Each drive wheel of a small robot turns on one of these axles, which takes its torque from a belt pulley; 4,000 are needed a year. Along the axis, from the inner face of the inner bearing outward, two 12 x 28 x 8 mm ball bearings occupy 0 to 8 and 16 to 24 mm, loose spacers with 12.2 mm bores fill 8 to 16 and 24 to 32, an 18 mm wide pulley starts at 32, and the wheel's hub reaches from 50 to 77, where a washer bears on it; pulley and hub have 12 mm bores with 4 mm keyways. The axle sees 3.4 N m at peak, 80 N of wheel load at 70 mm and up to 250 N of belt pull at 41 mm; the bearings' inner rings must not creep, and fitters must be able to pull the wheel off by hand.

Bending is greatest at the outer bearing's middle: 80 N x 50 mm + 250 N x 21 mm = 9,250 N mm. On a 12 mm shaft that is about 55 MPa, light work for C45.

The fits set the rest. The first 24 mm are ground to 12.01 mm, so the inner rings press on. Beyond that the shaft is 11.97 mm, over which pulley and wheel slide by hand.

A 16 mm head, 3 mm thick, stops the inner bearing, with an 11.4 mm relief beside it for the grinding wheel. Two 16 mm long keyways, centred at 41 and 64 mm, lie in line. The axle ends at 76.5 mm, half a millimetre inside the hub's face, so an M5 end screw clamps the hub and not the shaft. It is turned from bar, and the keyways are milled.

CAD program (build123d, mm):

```python
"""Axle."""

from build123d import *

LEAD_IN = 0.4  # chamfer at the mouth of fitted and tapped holes
WHEEL_W = 24
WHEEL_Y = 163
DISH_DEPTH = 5
AXLE_D, AXLE_SEAT_D, AXLE_FREE_D, AXLE_HEAD_D, AXLE_HEAD_L, AXLE_TAP_L = 12, 12.01, 11.97, 16, 3, 14  # the bearing seat is k6
KEY_W = 4
KEY_L = 16
KEY_DEPTH = 2.5
BEARING_W = 8
AXLE_RELIEF_D, AXLE_RELIEF_W = 11.4, 1.5
SPACER_L = 8
INNER_BEARING_Y = 105
AXLE_L = WHEEL_Y + WHEEL_W - DISH_DEPTH - 0.5 - INNER_BEARING_Y
AXLE_SEAT_L = 2 * BEARING_W + SPACER_L
AXLE_KEYS = (41, 64)  # from the shoulder to the middle of each


def led_hole(diameter, depth):
    """A fitted or tapped hole with a lead-in chamfer."""
    CounterSinkHole(diameter / 2, diameter / 2 + LEAD_IN, depth, 90)


with BuildPart() as axle:
    with BuildSketch(Plane.XZ):
        Polygon((0, -AXLE_HEAD_L), (AXLE_HEAD_D / 2, -AXLE_HEAD_L), (AXLE_HEAD_D / 2, 0), (AXLE_RELIEF_D / 2, 0), (AXLE_RELIEF_D / 2, AXLE_RELIEF_W), (AXLE_SEAT_D / 2, AXLE_RELIEF_W), (AXLE_SEAT_D / 2, AXLE_SEAT_L),
                (AXLE_FREE_D / 2, AXLE_SEAT_L + 0.5), (AXLE_FREE_D / 2, AXLE_L - 2 * LEAD_IN), (AXLE_FREE_D / 2 - 2 * LEAD_IN, AXLE_L), (0, AXLE_L), align=None)
    revolve(axis=Axis.Z)
    with BuildSketch(Plane.YZ.offset(AXLE_D / 2 - KEY_DEPTH)):
        with Locations(*[(0, z) for z in AXLE_KEYS]):
            SlotOverall(KEY_L, KEY_W, rotation=90)
    extrude(amount=KEY_W, mode=Mode.SUBTRACT)
    with Locations((0, 0, AXLE_L)):
        led_hole(5, AXLE_TAP_L)

result = axle.part
```
